This is the wheel of a small pesticide pump: 6 litres a minute at about 1.2 bar, 8,000 rpm, 0.13 N m at most. Two go in each aircraft, 40,000 a year.

Zero is the face of the ceramic thrust washer; heights run away from the inlet. The impeller turns on a fixed 4 mm ceramic spindle and is pushed toward the washer, which is 8 mm wide. The pump chamber is 45 mm across, from -3.5 to 10 mm. Beyond it lies a closed can, 22 mm in bore, where a post round the spindle stops everything at 30.5.

A ring magnet drives it through the can's wall. The magnet must sit from 15 to 29 mm. It is 20 mm outside and 10 inside, with a flat in its bore 4.2 mm from the axis. It is ferrite and cracks if forced.

At 8,000 rpm a 38 mm wheel has a rim speed of 15.9 m/s, and half rho u squared gives 1.27 bar, so that is its diameter. Six straight vanes, 1.8 mm thick, stand on a 2 mm back plate and clear the chamber's floor by 0.4 mm when the wheel runs against its washer. They draw straight out of the mould.

Glass-filled polypropylene bears the chemicals and runs wet on the ceramic. The bore is 4.15 mm at its waist and opens 0.55 degrees toward both ends for the two cores. So it bears over a short length only, which needs a wear test.

The magnet must not be pressed on. The hub is 0.15 mm smaller than its bore, a flat takes the torque, and a shoulder sets its place. The hub's end is then heat-staked into a 12 mm collar that holds the magnet. The hub ends at 30 mm, half a millimetre short of the post.

The part in CadQuery (millimetres):

```python
"""Impeller. The washer's face, zero in the brief, is at z = 48 here; the wheel is drawn 0.2 mm clear of it."""

import math
import cadquery as cq


def tan(degrees):
    return math.tan(math.radians(degrees))


def prism(x0, x1, y0, y1, z0, z1, draft):
    """A rectangular block from z0 to z1; with draft it narrows on the way."""
    inset = abs(z1 - z0) * tan(draft)
    return (
        cq.Workplane("XY", origin=((x0 + x1) / 2, (y0 + y1) / 2, z0))
        .rect(x1 - x0, y1 - y0)
        .workplane(offset=z1 - z0)
        .rect(x1 - x0 - 2 * inset, y1 - y0 - 2 * inset)
        .loft(ruled=True)
    )


def turned(profile):
    """Revolves a profile of (radius, z) about z."""
    return cq.Workplane("XZ").polyline(profile).close().revolve(360, (0, 0, 0), (0, 1, 0))


SPACER = 1
VOLUTE_FLOOR = 44.5
VOLUTE_TOP = 58
CAN_TOP = 82
IMPELLER_D, IMPELLER_VANES, IMPELLER_WAIST, PUMP_SPINDLE = 38, 6, 66, (4, 42, 84)
SPIDER_TOP = 47
THRUST_D = 8
IMPELLER_FLOAT = 0.2
MAGNET_FLAT = 4.2
INNER_MAGNET = (10, 20, 63, 77)
MAGNET_PLAY, IMPELLER_END, STAKE_D, STAKE_BORE, STAKE_RISE = 0.15, CAN_TOP - 4, 12, 5.6, 1

back, nose, r = VOLUTE_TOP - 3, SPIDER_TOP + SPACER + IMPELLER_FLOAT, INNER_MAGNET[0] / 2
hub, top = r - MAGNET_PLAY / 2, IMPELLER_END + STAKE_RISE
hub_end = hub - 0.15 * (IMPELLER_END - INNER_MAGNET[2]) / (top - INNER_MAGNET[2])
thrust_r = (THRUST_D + 0.3) / 2

# thrust nose, disc and hub
impeller = turned([
    (0, nose),
    (thrust_r - (back - nose) * tan(1), nose),
    (thrust_r, back),
    (IMPELLER_D / 2, back),
    (IMPELLER_D / 2, back + 2),
    (r + 1.1, back + 2),
    (r + 1, INNER_MAGNET[2]),
    (hub, INNER_MAGNET[2]),
    (hub_end, IMPELLER_END),
    (0, IMPELLER_END),
])
impeller = impeller.edges(
    cq.selectors.BoxSelector((-7, -7, back + 1.9), (7, 7, back + 2.1), boundingbox=True)
).fillet(0.6)

# vanes
vane = prism(6, IMPELLER_D / 2 - 0.3, -0.9, 0.9, back, VOLUTE_FLOOR + 0.6, 1)
for k in range(IMPELLER_VANES):
    impeller = impeller.union(vane.rotate((0, 0, 0), (0, 0, 1), k * 360 / IMPELLER_VANES))

# flat for the magnet
impeller = impeller.cut(
    prism(MAGNET_FLAT - MAGNET_PLAY / 2, 8, -6, 6, INNER_MAGNET[2], CAN_TOP, -0.6)
)

# spindle bore, narrowest at the waist
bore_r = (PUMP_SPINDLE[0] + 0.15) / 2
impeller = impeller.cut(turned([
    (0, nose),
    (bore_r + (IMPELLER_WAIST - nose) * tan(0.55), nose),
    (bore_r, IMPELLER_WAIST),
    (bore_r + (CAN_TOP - IMPELLER_WAIST) * tan(0.55), CAN_TOP),
    (0, CAN_TOP),
]))

# staked head over the magnet
head = (
    cq.Workplane("XY", origin=(0, 0, INNER_MAGNET[3]))
    .circle(STAKE_D / 2)
    .circle(STAKE_BORE / 2)
    .extrude(IMPELLER_END - INNER_MAGNET[3])
)

result = impeller.union(head)
```
